- Floor of a toy crane's turning body. It closes a metal shell from below, holds the counterweight and turns on the undercarriage.
- Datum: slewing axis, and z up from the undercarriage's ring face (27.4 mm across).
- Undercarriage bore: 8.25 mm at the ring face, tapering 1° a side. It ends at z -4.9, where a 12 x 1 washer with a 4.3 mm hole and a 3.5 x 9.5 screw keep the body down. End play 0.1 mm.
- Shell edge at z 5, within x -58 to 32 and y ±31. Its screw bosses stand at x -36 and 7, y ±21.5, for 2 x 6 screws.
- Steel weight 12 x 50 x 25, 118 g, centred at x -47.6. The shell's roof meets its top at z 27.
- Cab seat unit: 2 mm peg at x 20, y -23.8.
- The boom's underside comes down to z 11 at x 28.7 and must stop there, with about 23 N.
- Tracks pass below z -2.6.
- 50,000 a year.

The deck is an ABS tray, open at the top, with a 1.5 mm floor. A flange 1.7 mm thick meets the shell, and gussets under it stiffen the overhang.

The swivel post is 8 mm across and reaches 5.0 mm below the ring face, 0.1 mm past the bore's end. The washer clamps on the post, so the screw can be driven tight while the body still turns. Swing loads enter through this post, so 1.3 mm ribs tie it to a hoop above the ring and to the walls.

The counterweight stands in a shallow pocket with 0.15 to 0.35 mm of room around it. Two crush ribs in its floor are 0.8 mm high, 0.3 mm more than the room under the weight. The screws crush them by that much, and the roof clamps the weight without glue. Ribs 0.5 mm high would bring its top to z 27, where it only touches the roof: nothing would be squeezed, and a weight 0.1 mm short would rattle. The ribs are 2.8 mm long at the root, and crush at about 170 N (3.4 mm² of ABS at 50 N/mm²); under the weight's whole 12 mm they would take almost 800 N. They stand at y ±21.5, in line with the screws, because nearer the middle the floor would bow before they crushed.

Four bosses take the shell's screws from below, with their heads sunk. A cross rib braced by two webs is cut to the boom's underside at its lowest angle. An entry step hangs below the cab, recessed by a slide.

The part in CadQuery (millimetres):

```python
"""Deck. The ring face, z 0 in the brief, is at z 26.5 (DECK_Z) here."""

from math import radians, tan
import cadquery as cq

DRAFT = 1
WALL = 1.5
GLUED = 2.2
CLEAR = 2.3
SINK = 4.2
SEAT = 1.3
RING = 27.5
POST = 8
POST_L = 5
POST_TOP = 31.3
RIB = 1.3
SWIVEL_SCREW = (3.5, 9.5)
DECK_Z = 26.5
FLOOR_Z = 31.5
ROOF_Z = 55.5
REAR = -58
SIDE = 31
FRONT = 18
WELL = 12
CAB_X, CAB_FRONT, CAB_IN, CAB_TAPER = 19, 32, 17, 28.6
SHELL_WALL = 2
WEIGHT, WEIGHT_X = (12, 50, 25), -47.6  # steel counterweight, clamped between deck and roof
WEIGHT_Z = ROOF_Z - SHELL_WALL - WEIGHT[2]
CRUSH, CRUSH_L = 0.3, 3  # the ribs under the counterweight stand this much too high, for the screws to crush
SCREW_X, SCREW_Y = (-36, 7), 21.5
BODY_SCREWS = [(x, side * SCREW_Y) for x in SCREW_X for side in (-1, 1)]
INTERIOR_AT, INTERIOR_PEG = (15.4, -23.8), 4.6
FOOT = (21, 38.5)
BOOM_LOW = 20
STATIONS = [(0, 9, -1.8), (90, 11.5, -13.5), (160, 11.5, -13.5), (237, 4.5, -6.5)]  # x, half width, lower chord
BRACE = 1.7


def rod(x, y, z0, z1, d):
    return cq.Workplane("XY", origin=(x, y, z0)).circle(d / 2).extrude(z1 - z0)


def post(x, y, z0, z1, d, angle=DRAFT):
    """A drafted boss or core pin, d across at z0."""
    h = abs(z1 - z0)
    cone = cq.Solid.makeCone(d / 2, d / 2 - h * tan(radians(angle)), h, cq.Vector(x, y, z0), cq.Vector(0, 0, 1 if z1 > z0 else -1))
    return cq.Workplane(obj=cone)


def block(x0, x1, y0, y1, z0, z1, angle=DRAFT):
    """The rectangle at z0, narrowing toward z1."""
    return (
        cq.Workplane("XY", origin=((x0 + x1) / 2, (y0 + y1) / 2, z0))
        .rect(x1 - x0, y1 - y0)
        .extrude(z1 - z0, taper=angle)
    )


def across(points, y0, y1):
    """A side view (x, z), extruded from y0 to y1."""
    return cq.Workplane("XZ", origin=(0, y0, 0)).polyline(points).close().extrude(y0 - y1)


def both(shape):
    return shape.mirror("XZ", union=True)


def plan(points, inset, corner, z, draft=0):
    """The counterclockwise outline at z, moved in by inset, rounded at the corners, then moved in by draft."""
    sketch = cq.Workplane("XY", origin=(0, 0, z))
    for i, point in enumerate(points):
        p = cq.Vector(*point)
        u = (p - cq.Vector(*points[i - 1])).normalized()
        v = (cq.Vector(*points[(i + 1) % len(points)]) - p).normalized()
        n1, n2 = cq.Vector(-u.y, u.x, 0), cq.Vector(-v.y, v.x, 0)
        bend = 1 if u.cross(v).z > 0 else -1  # -1 at an inside corner
        centre = p + (n1 + n2) * ((inset + bend * corner) / (1 + n1.dot(n2)))
        r = bend * corner - draft
        start, mid, end = (centre - n * r for n in (n1, (n1 + n2).normalized(), n2))
        sketch = sketch.lineTo(start.x, start.y) if i else sketch.moveTo(start.x, start.y)
        sketch = sketch.threePointArc((mid.x, mid.y), (end.x, end.y))
    return sketch.close().val()


def deck_plan(inset, z0, z1, angle=DRAFT):
    """The deck's plan at z0, narrowing toward z1."""
    points = [(REAR, -SIDE), (CAB_X, -SIDE), (CAB_FRONT, -CAB_TAPER), (CAB_FRONT, -CAB_IN), (CAB_FRONT - 1, 7), (25, WELL + 3), (FRONT, WELL + 3), (FRONT, SIDE), (REAR, SIDE)]
    draft = abs(z1 - z0) * tan(radians(angle))
    wires = [plan(points, inset, 1.5, z0), plan(points, inset, 1.5, z1, draft)]
    return cq.Workplane(obj=cq.Solid.makeLoft(wires, True))


def deck_room():
    return deck_plan(4, FLOOR_Z, DECK_Z + WALL, 2)


def step_recess():
    return across([(21.3, FLOOR_Z - 1.7), (22.4, 26), (28.6, 26), (29.7, FLOOR_Z - 1.7)], -SIDE - 20, -SIDE + 2.6)


def weight_room(z0, z1):
    """Round the counterweight at z0, opening toward z1."""
    opening = (z1 - z0) * tan(radians(2))
    x, y = WEIGHT[0] / 2 + 0.15 + opening, WEIGHT[1] / 2 + 0.35 + opening
    return block(WEIGHT_X - x, WEIGHT_X + x, -y, y, z1, z0, 2)


def station(x, column):
    a, b = next((a, b) for a, b in zip(STATIONS, STATIONS[1:]) if x <= b[0] or b is STATIONS[-1])
    return a[column] + (b[column] - a[column]) * (x - a[0]) / (b[0] - a[0])


def belly(x):
    return station(x, 2)


under, step = FLOOR_Z - 1.7, [(19.5, FLOOR_Z), (21.5, 24.8), (29.5, 24.8), (31.5, FLOOR_Z)]
deck = deck_plan(0, FLOOR_Z, under).union(deck_plan(2.5, under, DECK_Z, 2))

for x in (-55 + 11.5 * k for k in range(7)):  # gussets under the flange
    gusset = (
        cq.Workplane("YZ", origin=(x, 0, 0))
        .polyline([(SIDE - 3, under), (SIDE - 3, DECK_Z), (SIDE - 2, DECK_Z), (SIDE - 0.2, under)])
        .close()
        .extrude(1.4)
        .intersect(block(x, x + 1.4, 0, 40, under, DECK_Z))
    )
    deck = deck.union(both(gusset))

deck = deck.union(across(step, -SIDE, -SIDE + 5).intersect(block(0, 40, -SIDE, -SIDE + 5, FLOOR_Z, 20)))  # cab step
deck = deck.cut(step_recess()).cut(deck_room())

front = WEIGHT_X + WEIGHT[0] / 2 + RIB + 0.3
deck = (
    deck.union(block(REAR + 3, front, 3 - SIDE, SIDE - 3, DECK_Z + 1, FLOOR_Z))  # the counterweight's pocket, with two crush ribs in its floor
    .cut(weight_room(DECK_Z + WALL, FLOOR_Z))
    .union(both(block(WEIGHT_X - CRUSH_L / 2, WEIGHT_X + CRUSH_L / 2, SCREW_Y - 0.5, SCREW_Y + 0.5, DECK_Z + 1, WEIGHT_Z + CRUSH, 10)))
)

deck = deck.union(post(0, 0, DECK_Z, DECK_Z - POST_L, POST)).union(post(0, 0, DECK_Z, POST_TOP, POST - 0.5))  # swivel post
deck = deck.union(post(0, 0, DECK_Z + 1, POST_TOP, RING).cut(post(0, 0, POST_TOP, DECK_Z, RING - 2 * RIB)))  # ribs tie it to a hoop over the slewing ring, and to the walls
for turn, x0, x1 in ((0, front - 0.5, 28), (90, 3 - SIDE, SIDE - 3), (45, 0.7 - RING / 2, RING / 2 - 0.7), (135, 0.7 - RING / 2, RING / 2 - 0.7)):
    deck = deck.union(block(x0, x1, -RIB / 2, RIB / 2, DECK_Z + 1, POST_TOP).rotate((0, 0, 0), (0, 0, 1), turn))
deck = deck.cut(post(0, 0, DECK_Z - POST_L, POST_TOP, 0.82 * SWIVEL_SCREW[0], 0.5))

for x, y in BODY_SCREWS:
    deck = (
        deck.union(post(x, y, DECK_Z + 1, FLOOR_Z, SINK + 2.8))
        .cut(post(x, y, DECK_Z, FLOOR_Z - SEAT, SINK + 0.2))
        .cut(rod(x, y, DECK_Z, FLOOR_Z, CLEAR))
    )

peg = (INTERIOR_AT[0] + INTERIOR_PEG, INTERIOR_AT[1])
deck = deck.union(post(*peg, DECK_Z + 1, FLOOR_Z, 4.6))  # socket of the cab interior
deck = deck.cut(rod(*peg, FLOOR_Z - 3, FLOOR_Z, GLUED))

deck = deck.union(block(27.6, 29.8, -6, 6, FLOOR_Z, 40)).union(both(block(24, 28, 4, 5.6, DECK_Z + 1, 35)))  # the boom's lower stop
stop = across([(0, belly(0) - BRACE / 2), (20, belly(20) - BRACE / 2), (20, 10), (0, 10)], -WELL, WELL)
deck = deck.cut(stop.rotate((0, 0, 0), (0, 1, 0), -BOOM_LOW).translate((FOOT[0], 0, FOOT[1])))

result = deck
```
